Please design the piece between a pressure screw and the coil spring that it loads. There are two in each machine, so 1,000 a year.

The spring stands upright, 12 mm outside, wound from 1.6 mm wire, and pushes with 89 to 119 N. An M6 set screw presses down on the axis from above, and is turned now and then to adjust the force. Taking the spring's upper end as zero, a fixed bridge sits 6 mm above it. The spring stands in a 13 mm hole in a moving block; when the block is raised, the rim of that hole comes up to the bridge, so it passes your part. Indoor use, dry, some oil mist.

The screw needs a flat to push on, and the spring needs centring so that it doesn't rub in its hole. A small turned cap does both: a spigot centres it in the spring, and a recess round the screw's tip centres the two in the hole. Free-cutting steel suits bar work, and zinc plating is enough indoors.

The rim is 12 mm across, the same as the spring, so the 13 mm hole passes it with 0.5 mm all round, as long as the cap stands on the hole's axis. It is 3 mm thick, which leaves 3 mm under the bridge.

Below it a spigot of 8.4 mm enters the spring's 8.8 mm bore. At 4 mm long it reaches past two turns of wire, so the spring can't slip off sideways. Both ends are chamfered 0.5 mm.

A plain top doesn't keep the cap on that axis. The spring can stand 0.5 mm off in its hole and the spigot 0.2 mm off in the spring, 0.7 mm together, so a plain cap can overlap the edge of the hole by 0.2 mm and catch the block as it rises. The top therefore has a central, flat-bottomed recess for the screw's tip, 6.2 mm across and 2 mm deep. That takes the M6 thread with 0.1 mm of play all round, and leaves 5 mm of steel under the screw. The rim then clears the hole by at least 0.4 mm, and the spring's upper end, at most 0.3 mm off, by 0.2 mm.

CAD program (CadQuery, mm):

```python
"""Spring cap."""

import cadquery as cq

CHAMFER = 0.5
PRESSURE_SPRING = {"wire": 1.6, "outer": 12, "active_coils": 14, "free_length": 59, "fitted_length": 38}  # 89 N
SPRING_CAP_T = 3
SPRING_SPIGOT_D = 8.4
SPRING_SPIGOT_L = 4
SCREW_RECESS_D = 6.2  # keeps the cap on the axis of the M6 screw
SCREW_RECESS_L = 2

rim = PRESSURE_SPRING["outer"]
result = (
    cq.Workplane("XY")
    .circle(rim / 2)
    .extrude(SPRING_CAP_T)
    .faces(">Z")
    .edges()
    .chamfer(CHAMFER)
    .faces("<Z")
    .workplane()
    .circle(SPRING_SPIGOT_D / 2)
    .extrude(SPRING_SPIGOT_L)
    .faces("<Z")
    .edges()
    .chamfer(CHAMFER)
    .faces(">Z")
    .workplane()
    .hole(SCREW_RECESS_D, SCREW_RECESS_L)
)
```
